This gear and its shaft drive a miniature reversible pump: about 0.2 cm³ a turn, 110 bar, 3,300 rpm, 0.5 N m at most. Four a year.

Zero is the chamber's floor, plus toward the cover. The chamber is 15.28 mm wide and 3 mm deep. The second gear lies 13.6 mm away and will copy your teeth. Bushes of 6 mm bore sit from -4.1 to -0.1 and from 3.1 to 7.1, with free space up to 10. A lip seal for a 6 mm shaft lies from -11 to -7.

The motor's coupler has a slot 3 mm wide from -26 to -19 and may sit slightly out of line. Oil that leaks into the space between lower bush and seal, from -7 to -5.4, must get away to the drained space above the upper bush, or it will push out the seal.

Equal gears 13.6 mm apart in a 15.28 mm chamber point to module 0.8 and 17 teeth: the pitch circle is 13.6 mm and the tips 15.2 mm. Seventeen is also about the fewest standard 20 degree teeth without undercut. A width of 2.97 mm leaves 0.03 mm of end play and displaces 2π x 0.8² x 17 x 2.97 = 203 mm³.

Gear and shaft are one piece of 16MnCr5, turned, hobbed, case hardened and ground, so teeth, journals and seal track are all hard and true. Journals are 5.97 mm.

A 2 mm hole runs down from the top end to a 1.5 mm cross hole at -6.2, between bush and seal, and leads the leaked oil up to the drain. 

The lower end, 25.5 mm down, is milled to a 2.9 mm tang. It floats in the coupler's slot and forgives small misalignment. As the weakest section it sees about 500 / (0.25 x 6 x 2.9²) = 40 MPa at 0.5 N m.

The part in CadQuery (millimetres):

```python
"""Drive gear."""

import math
import cadquery as cq

SIDES = (-1, 1)
MODULE, TEETH, GEAR_W, BACKLASH = 0.8, 17, 2.97, 0.05  # 0.2 cm3 a turn
JOURNAL_D = 5.97
JOURNAL_L = 4.3
DRIVE_SHAFT_L, TANG_L, TANG_W = 25.5, 7.5, 2.9  # the tang floats in the coupler's slot
BLEED_D = 2
BLEED_CROSS_D = 1.5
BLEED_Z = -6.2


def gear_teeth():
    """Involute teeth of 20 degrees; the first stands on +x."""
    pitch = MODULE * TEETH / 2
    base, tip, root = pitch * math.cos(math.radians(20)), pitch + MODULE, pitch - 1.25 * MODULE
    involute = lambda r: math.tan(math.acos(base / r)) - math.acos(base / r)
    half = lambda r: (math.pi * MODULE / 2 - BACKLASH) / (2 * pitch) + involute(pitch) - involute(max(r, base))
    polar = lambda r, a: (r * math.cos(a), r * math.sin(a))
    radii = [base + (tip - base) * k / 3 for k in range(4)]
    outline = cq.Workplane("XY").moveTo(*polar(root, -half(root)))
    for k in range(TEETH):
        middle, gap = 2 * math.pi * k / TEETH, math.pi / TEETH
        rising = [polar(r, middle - half(r)) for r in radii]
        falling = [polar(r, middle + half(r)) for r in reversed(radii)]
        outline = (
            outline.lineTo(*rising[0])
            .spline(rising[1:], includeCurrent=True)
            .threePointArc(polar(tip, middle), falling[0])
            .spline(falling[1:], includeCurrent=True)
            .lineTo(*polar(root, middle + half(root)))
            .threePointArc(polar(root, middle + gap), polar(root, middle + 2 * gap - half(root)))
        )
    return outline.close()


top = GEAR_W + JOURNAL_L

shaft = (
    cq.Workplane("XY", origin=(0, 0, -DRIVE_SHAFT_L))
    .circle(JOURNAL_D / 2)
    .extrude(DRIVE_SHAFT_L + top)
    .faces("|Z")
    .edges()
    .chamfer(0.3)
)

# the bleed ends in a drill's 118 degree point
bleed = (
    cq.Workplane("XZ")
    .polyline([
        (0, top),
        (BLEED_D / 2, top),
        (BLEED_D / 2, BLEED_Z - 1),
        (0, BLEED_Z - 1 - BLEED_D / 2 / math.tan(math.radians(59))),
    ])
    .close()
    .revolve(360, (0, 0, 0), (0, 1, 0))
)
bleed_cross = cq.Workplane("YZ", origin=(0, 0, BLEED_Z)).circle(BLEED_CROSS_D / 2).extrude(JOURNAL_D)

tang_sides = (
    cq.Workplane("XY", origin=(0, 0, -DRIVE_SHAFT_L))
    .pushPoints([(s * (JOURNAL_D + TANG_W / 2) / 2, 0) for s in SIDES])
    .rect(JOURNAL_D - TANG_W / 2, 2 * JOURNAL_D)
    .extrude(TANG_L)
)

result = (
    gear_teeth()
    .extrude(GEAR_W)
    .union(shaft)
    .cut(bleed)
    .cut(bleed_cross)
    .cut(tang_sides)
)
```
